Each of the four keys on a hand-held instrument needs a contact that clicks under the finger and pushes the key back. 40,000 are needed a year.

- Rests on a gilt ring pad, 4.3 mm inside and 5.7 mm outside diameter, and joins it to a pad in the middle when pressed.
- Pressed in the centre by a silicone plunger with a tip 1.2 mm across.
- Held down by an adhesive polyester dot, 8 mm across and 0.05 mm thick.
- At most 0.25 mm high under the dot.
- Clicks at about 2 N and always springs back.
- May be laid by hand at any angle of rotation.

A shallow steel dome does all three jobs at once: it conducts, it snaps and it returns. I make it a plain round cap, so its angle on the pad does not matter.

The diameter is 5 mm, the middle of the ring pad, which leaves 0.35 mm for misplacing it either way. Hard 301 strip 0.05 mm thick is blanked and crowned by 0.18 mm, so the dome stands 0.23 mm high. The crown's radius is 2.5² / (2 x 0.18) = 17.4 mm.

I estimate the snap at 2.1 N. The force should stay positive after the snap, so the dome comes back by itself. The strip works near its elastic limit, so life and snap force have to be tested on samples from each lot. Tumbling takes off the burr, and nickel plating keeps the contact resistance low.

The model, in CadQuery:

```python
"""Key dome."""

import math

import cadquery as cq

DOME_D = 5
DOME_T = 0.05
DOME_RISE = 0.18

radius = ((DOME_D / 2) ** 2 + DOME_RISE**2) / (2 * DOME_RISE)


def crown(x):
    """The height of the dome's underside at x from its axis."""
    return DOME_RISE - radius + math.sqrt(radius**2 - x**2)


mid = DOME_D / 4

result = (
    cq.Workplane("XZ")
    .moveTo(0, DOME_RISE)
    .threePointArc((mid, crown(mid)), (DOME_D / 2, 0))
    .lineTo(DOME_D / 2, DOME_T)
    .threePointArc((mid, crown(mid) + DOME_T), (0, DOME_RISE + DOME_T))
    .close()
    .revolve(360, (0, 0, 0), (0, 1, 0))
)
```
